An alternator on a mower's deck stands under a sheet-steel cover that is open at the rear. Close that opening.

Heights are above the deck; sideways sizes are from the middle. The cover's side walls are 281 mm apart inside, and your piece is fixed permanently between them, flush with their rear edges. At the bottom they turn inward into 30 mm feet, which run to the rear edge and whose bends reach 3 mm up. A flat lid lies on top with its underside at 231.5 mm. Two of its M5 screws come down 13 mm in front of the rear face, 122 to each side, and need threads there.

The alternator's fan blows its hot air out below a partition at 78 mm. Give it at least 45 cm² through this wall. From 108 mm up the engine stands as close as 4 mm behind. Engine leads pass through a rubber grommet for a 25 mm hole, 112 mm to the right, as seen from in front, and 98 up.

Rain and grass reach it. 400 a year.

It is a wall with one folded lip, laser cut from 1.52 mm DC01, which takes a neat corner weld to the cover's sides. The width is 281 mm, to fit between them. The lower edge stops 3 mm above the deck, clear of the feet and their bends, so that it can't hold the cover off its seat. Bare DC01 would rust in the rain, so the wall is painted together with the cover after welding.

The top folds forward into a 22 mm lip under the lid. Two 6.4 mm holes in it take self-clinching M5 nuts, since sheet this thin holds no useful thread.

Hot air has to leave below the partition, where the space behind is also open. Fifteen upright slots, 6 mm wide and 56 long, lie between 14 and 70 mm high. Together they open 49 cm². At a pitch of 12 mm, 6 mm bars remain between them. The row ends 87 mm from the middle, 12.5 mm short of the grommet's hole sideways. As the hole also lies higher, 26 mm of sheet remain between them.

CAD program (build123d, mm):

```python
"""Cover back. The deck's top is z = 0 and the middle x = 0; the front is toward -y, and the rear face lies on y = -85."""

from build123d import *

SKIN_T = 1.52
CLINCH = {4: (5.4, 7.9, 2), 5: (6.4, 8.7, 2), 6: (8.7, 11, 4)}  # self-clinching nuts: hole, body, height
CRANK_Y = 60
BELT_SPAN = 215  # for a belt of 687
ALT_Y = CRANK_Y - BELT_SPAN
COVER_W, COVER_Y, COVER_H = 284, (-245, -85), 233
COVER_LIP = 22
COVER_SCREWS = [(x, y) for x in (-122, 122) for y in (COVER_Y[0] + 13, COVER_Y[1] - 13)]
GRILLE_W, GRILLE_PITCH = 6, 12
EXHAUST = (15, 56, 42)
BACK_GROMMET = (112, 98)
GROMMET_HOLE = 25


def folded(points, t):
    """Section of a folded sheet whose middle line runs through the points."""
    with BuildSketch() as section:
        with BuildLine():
            FilletPolyline(*points, radius=1.5 * t)
        trace(line_width=t)
    return section.sketch


def pierce(plane, points, d, depth=8):
    """Holes through a wall that lies near the plane."""
    with Locations(*[plane * Pos(*p) for p in points]):
        Cylinder(d / 2, 2 * depth, mode=Mode.SUBTRACT)


def grille(y, slots, length, z):
    """A row of upright slots through a wall that lies across the machine."""
    with BuildSketch(Plane.XZ.offset(-y)) as row:
        with Locations((0, z)), GridLocations(GRILLE_PITCH, 0, slots, 1):
            SlotOverall(length, GRILLE_W, rotation=90)
    extrude(row.sketch, amount=SKIN_T, both=True, mode=Mode.SUBTRACT)


t, y, top = SKIN_T, COVER_Y[1], COVER_H - SKIN_T
with BuildPart() as back:
    extrude(Plane.YZ * folded([(y - t / 2, 2 * t), (y - t / 2, top - t / 2), (y - COVER_LIP, top - t / 2)], t), amount=COVER_W / 2 - t, both=True)
    grille(y, *EXHAUST)
    pierce(Plane.XZ.offset(-y), [BACK_GROMMET], GROMMET_HOLE)
    pierce(Plane.XY.offset(top), [p for p in COVER_SCREWS if p[1] > ALT_Y], CLINCH[5][0])

result = back.part
```
